This is the rotor shaft of an 850 W servo motor. Datum: the motor's mounting face, z toward the rear, sizes in mm.

- Driven hub: 19 h6 from z -58 to -18, 5 × 5 key, M5 thread in the end.
- Front bearing 30 × 55 × 13 at z 3.5 to 16.5; rear bearing 20 × 42 × 12 at z 79.5 to 91.5.
- Rotor core with end rings: bore 32, z 21.5 to 62.5, fitted from the rear, with a tab 4.95 wide reaching in to radius 14.5.
- Encoder hub: 1 : 10 taper, 10.75 across at z 101.5, held by an M3 screw; a 2.5 pin at z 104.5 reaches in to 4 from the axis.

Loads are 490 N sideways at the tip, 98 N along the axis and 13.8 N m, at up to 3000 rpm. The front bearing must take the axial load both ways. The housing's hole is 33. Volume: 30,000 a year.

C45 bar, turned, with its bearing seats and taper ground between centres so that they share one axis. The threaded holes at both ends have 60° mouths for this.

Diameters step up to a 37 mm collar and down again, so the front bearing goes on from the tip, and the core, rear bearing and encoder hub from the rear. The collar backs the front bearing on one side; a circlip groove, 28.6 mm across, holds it on the other. Both journals are 0.007 mm oversize, for a light press.

The weakest place is the undercut where the 19 mm end meets the 28 mm neck. There 490 N × 40 mm on 18.4 mm gives 32 MPa, with 11 MPa of shear from peak torque. An 0.8 mm root radius eases the notch.

The core's seat is knurled to 32.08 mm, to grip the 32 mm bore. Keyways for driven hub, core and encoder lie on one line, so magnets and encoder keep a known angle to the drive key.

The part in CadQuery (millimetres):

```python
"""Shaft. The core's seat carries a straight knurl. The keyway at the tip is empty: the key goes in with the driven hub."""

import math
import cadquery as cq

LEAD = 0.5  # lead-in chamfer at the rear ends of the rear journal and the taper
POINT = 140  # degrees, point of the drills
PITCH = {2.5: 0.45, 3: 0.5, 4: 0.7, 5: 0.8, 6: 1}
TIP, END_D, END_LENGTH, NECK_D, NECK_LEAD = -58, 18.99, 40, 28, 3
UNDERCUT_W, UNDERCUT_DEPTH, UNDERCUT_R, UNDERCUT_ANGLE = 2.5, 0.3, 0.8, 15  # DIN 509 E 0.8 x 0.3
KEY_W = 5
KEY_DEPTH = 3
KEY_LENGTH = 27.5
END_M, END_DEPTH = 5, 12
CENTRE = {3: (3.2, 5.3, 2.6), 5: (5.3, 8.1, 4)}  # 60 degree centres DIN 332-D at both end threads: relief, mouth, depth of the relief
FRONT_BEARING, FRONT_BEARING_AT = (30, 55, 13), 3.5  # 6006: bore, outside, width
REAR_BEARING, REAR_BEARING_AT = (20, 42, 12), 79.5  # 6004
JOURNAL_TIGHT = 0.007
CLIP_GROOVE_D, CLIP_GROOVE_W, CLIP_EDGE = 28.6, 1.6, 2.1  # for the circlip DIN 471 30 x 1.5, which takes a push on the shaft
COLLAR_D, CORE_SEAT_D, CORE_TIGHT, WAIST_D, TAIL_D = 37, 32, 0.08, 25, 16
CORE_KEY_AT = 14.3
STUB_D, STUB_TAPER, STUB_FROM, STUB_TO = 11, 0.1, 99, 107.5  # the encoder hub's seat, a taper of 1 : 10
FRONT_BEARING_TO = FRONT_BEARING_AT + FRONT_BEARING[2]
SHEET_T = 0.5
SHEETS = 72
STACK_FROM = 24
STACK = SHEETS * SHEET_T
STACK_TO = STACK_FROM + STACK
BALANCE_T = 2.5
PEG_HOLE = 2.55
HUB_M = 3
HUB_DEPTH = 10
HUB_KEY_AT = 3.9
HUB_KEY_LENGTH = 5


def slope(angle):
    return math.tan(math.radians(angle))


def turned(*corners):
    """A half section revolved about Z, from corners (diameter, z) or (diameter, z, corner radius)."""
    points = [(c[0] / 2, c[1]) for c in corners]
    half = cq.Sketch().polygon([*points, points[0]])
    for d, z, radius in (c for c in corners if len(c) == 3):
        half = half.vertices(cq.selectors.NearestToPointSelector((d / 2, z, 0))).fillet(radius).reset()
    return cq.Workplane("XZ").placeSketch(half).revolve(360, (0, 0, 0), (0, 1, 0))


def drill_depth(m, depth):
    return depth + 2.5 * PITCH[m]


def tapped(m, depth):
    """What a blind tapped hole takes away, along +Z from its countersunk mouth."""
    core, bottom, sink = m - PITCH[m], drill_depth(m, depth), PITCH[m] / 2
    return turned((0, 0), (m + 2 * sink, 0), (m, sink), (m, depth), (core, depth), (core, bottom), (0, bottom + core / 2 / slope(POINT / 2)))


def centred(m, depth):
    """What a tapped centre hole takes away, along +Z from the shaft's end."""
    relief, mouth, deep = CENTRE[m]
    centre = turned((0, 0), (mouth, 0), (relief, (mouth - relief) / 2 / slope(30)), (relief, deep), (0, deep + relief / 2 / slope(POINT / 2)))
    return tapped(m, depth).union(centre)


def taper(z):
    """Diameter of the encoder hub's seat."""
    return STUB_D - (z - STUB_FROM) * STUB_TAPER


def shaft_outline():
    """The shaft from tip to tail, as (diameter, z)."""
    front, rear, core = FRONT_BEARING[0] + JOURNAL_TIGHT, REAR_BEARING[0] + JOURNAL_TIGHT, CORE_SEAT_D + CORE_TIGHT
    neck, journal, collar = TIP + END_LENGTH, FRONT_BEARING_AT - CLIP_GROOVE_W - CLIP_EDGE, STACK_FROM - BALANCE_T
    core_to, rear_to = STACK_TO + BALANCE_T + 1.5, REAR_BEARING_AT + REAR_BEARING[2] + LEAD
    root, ramp = END_D - 2 * UNDERCUT_DEPTH, UNDERCUT_DEPTH / slope(UNDERCUT_ANGLE)
    return [(END_D - 2, TIP), (END_D, TIP + 1), (END_D, neck - UNDERCUT_W), (root, neck - UNDERCUT_W + ramp), (root, neck, UNDERCUT_R),
            (NECK_D - 1, neck), (NECK_D, neck + NECK_LEAD), (NECK_D, journal - 1), (front - 1, journal - 1), (front, journal),
            (front, FRONT_BEARING_TO), (COLLAR_D, FRONT_BEARING_TO), (COLLAR_D, collar), (core, collar), (core, core_to - 1), (core - 1, core_to), (WAIST_D, core_to, 1), (WAIST_D, REAR_BEARING_AT),
            (rear, REAR_BEARING_AT), (rear, rear_to - LEAD), (rear - 1, rear_to), (TAIL_D, rear_to), (TAIL_D, STUB_FROM), (STUB_D, STUB_FROM),
            (taper(STUB_TO - LEAD), STUB_TO - LEAD), (taper(STUB_TO - LEAD) - 2 * LEAD, STUB_TO)]


def keyways():
    """Drive key, rotor packs and encoder hub, all on one line: (width, floor, open end, closed end)."""
    return [(KEY_W, END_D / 2 - KEY_DEPTH, TIP, TIP + KEY_LENGTH), (KEY_W, CORE_KEY_AT, STACK_TO + BALANCE_T + 1.5, STACK_FROM - BALANCE_T - KEY_W / 2),
            (PEG_HOLE, HUB_KEY_AT, STUB_TO, STUB_TO - HUB_KEY_LENGTH)]


shaft = turned((0, TIP), *shaft_outline(), (0, STUB_TO))

clip_groove = (
    cq.Workplane("XY", origin=(0, 0, FRONT_BEARING_AT - CLIP_GROOVE_W))
    .circle(COLLAR_D / 2)
    .circle(CLIP_GROOVE_D / 2)
    .extrude(CLIP_GROOVE_W)
)
shaft = shaft.cut(clip_groove)

for width, floor, mouth, end in keyways():
    start = mouth + math.copysign(width, mouth - end)
    keyway = (
        cq.Workplane("XZ", origin=(0, floor, (start + end) / 2))
        .slot2D(abs(end - start), width, 90)
        .extrude(-END_D)
    )
    shaft = shaft.cut(keyway)

shaft = shaft.cut(centred(END_M, END_DEPTH).translate((0, 0, TIP)))
shaft = shaft.cut(centred(HUB_M, HUB_DEPTH).rotate((0, 0, 0), (1, 0, 0), 180).translate((0, 0, STUB_TO)))

result = shaft
```
